Every one of 80 field robots a year must carry its type, serial number, mass and voltage where an inspector can read them, on the sloping top of its 4 mm steel bumper. From the bumper's rear edge, measured down the slope, 3.1 mm holes for 3 mm blind rivets lie at 24 and 80 mm, each 39 mm to either side of the centreline, and 4 mm drain holes on the centreline at 9 and 97 mm must stay open. It bears no load, but it sees mud, rain and washing for the life of the machine.

With no load to carry, the plate only has to last and stay legible. Aluminium 5052 doesn't rust if the coating is scratched, and 1 mm lies flat under four rivets without adding much to their grip.

The size follows from the rivets and the drains. At 68 mm along the slope and 90 mm across, there are 6 mm from each hole's centre to the nearest edges. The plate then spans 18 to 86 mm from the bumper's rear edge, so it ends 7 mm short of the upper drain and 9 mm short of the lower one. Corners of 4 mm radius don't catch a cleaning cloth or a hand.

The blank is laser-cut with its holes and then coated black. A blank plate would tell an inspector nothing, so before it is riveted on, each robot's type, serial number, mass and voltage are laser-engraved through the coating to the bright aluminium, in characters 4 mm high. Four lines across the slope, 8 mm apart, take 28 mm of the 56 mm between the two rows of rivets. For 80 a year a stamping die would not pay.

CAD program (CadQuery, mm):

```python
"""Rating plate.

x runs down the bumper's slope, y across it and z out of it; the origin is the middle of the plate's back, on the centreline, 52 mm from the bumper's rear edge.
"""

import cadquery as cq

SIDES = (-1, 1)  # right and left, or rear and front
CORNERS = [(end, side) for end in SIDES for side in SIDES]
RATING_SIZE = (68, 90)
RATING_T = 1
RIVET_HOLE = 3.1
RATING_RIVETS = [(end * 28, side * 39) for end, side in CORNERS]


# Once coated, each plate is laser-engraved with its robot's type, serial number, mass and voltage; that cuts only the coating, so it isn't modelled
plate = (
    cq.Workplane("XY")
    .rect(*RATING_SIZE)
    .extrude(RATING_T)
    .edges("|Z")
    .fillet(4)
    .faces(">Z")
    .workplane(origin=(0, 0, RATING_T))
    .pushPoints(RATING_RIVETS)
    .hole(RIVET_HOLE)
)

result = plate
```
